- Carries the turning cam of a marker lift and closes the lift from below.
- Datum: table z 0, axle middle x, y 0, nose toward −y.
- Cam: 10.7 mm radius, upright axis at y 12, underside at z 26.4. It swings 160° and must be free to turn.
- Frame above: lower edges at z 30.1, walls 27.4 mm apart outside. Two 4.2 mm posts end at (±15, 4), z 29.3, and take 2 × 8 mm screws from below.
- A toe on the marker's holder comes down from above. It must be stopped at z 30.1, just ahead of the cam.
- A thumb on the marker presses the cam down with 31 N at y 2.5.
- The robot's floor lies at z 23.6, and the marker's holder reaches back to y −1.6.
- 20,000 a year.

The 31 N arrives at the cam's front edge, not at its axis. The screws at y 4 lie only 1.5 mm from the line of the force, so they share it with little tilting.

The part is a round pan with a flange, moulded in ABS. The pan's floor is 1.8 mm thick and supports the cam's whole rim. Its bore leaves 0.5 mm round the cam. The underside comes to z 24.6, which clears the robot's floor by 1 mm.

The flange is 2.6 mm thick and lies against the frame's walls. The pan's front rim, from y −1.1 to 0.8, stops the toe, so no extra stop is needed. Recesses 0.8 mm deep fit over the frame's posts and centre the pan under the servo.

CAD program (CadQuery, mm):

```python
"""Guide cover. The cam stands in this pan, which takes the push on the marker. Its rim is the pen's lower stop."""

import cadquery as cq

DRAFT = 1
THIN = 1.8  # wall of the smaller mouldings
GAP = 0.2  # between mouldings
SMALL_BOSS_D = 4.2
SMALL_CLEAR_D = 2.2
ROCKER_HUB_L = 23.6
GUIDE_W = ROCKER_HUB_L + 2 * GAP
GUIDE_WALL = 1.7
CAM_Y = 12
CAM_Z = 26.4
CAM_R = 10.7
COVER_TOP, COVER_FLOOR, COVER_BORE_R, COVER_FLANGE_T, COVER_SPIGOT, COVER_EAR_D = 30.1, THIN, CAM_R + 0.5, 2.6, 0.8, 7.4
COVER_SCREWS = [(side * 15, 4) for side in (-1, 1)]

under = COVER_TOP - COVER_FLANGE_T
cover = (
    cq.Workplane("XY", origin=(0, CAM_Y + 1, under))
    .rect(GUIDE_W + 2 * GUIDE_WALL + 1, 2 * CAM_R + 4)
    .extrude(COVER_FLANGE_T)
    .edges("|Z")
    .fillet(3)
)
ears = (
    cq.Workplane("XY", origin=(0, COVER_SCREWS[0][1], under))
    .slot2D(2 * COVER_SCREWS[1][0] + COVER_EAR_D, COVER_EAR_D)
    .extrude(COVER_FLANGE_T)
)
pan = (
    cq.Workplane("XY", origin=(0, CAM_Y, CAM_Z - COVER_FLOOR))
    .circle(COVER_BORE_R + THIN)
    .extrude(COVER_TOP - CAM_Z + COVER_FLOOR, taper=-DRAFT)
)
bore = (
    cq.Workplane("XY", origin=(0, CAM_Y, COVER_TOP))
    .circle(COVER_BORE_R)
    .extrude(CAM_Z - COVER_TOP, taper=DRAFT)
)
spigots = (
    cq.Workplane("XY", origin=(0, 0, COVER_TOP - COVER_SPIGOT))
    .pushPoints(COVER_SCREWS)
    .circle((SMALL_BOSS_D + GAP) / 2)
    .extrude(COVER_SPIGOT, taper=-12)
)
screws = (
    cq.Workplane("XY", origin=(0, 0, under))
    .pushPoints(COVER_SCREWS)
    .circle(SMALL_CLEAR_D / 2)
    .extrude(COVER_FLANGE_T)
)

result = cover.union(ears).union(pan).cut(bore).cut(spigots).cut(screws)
```
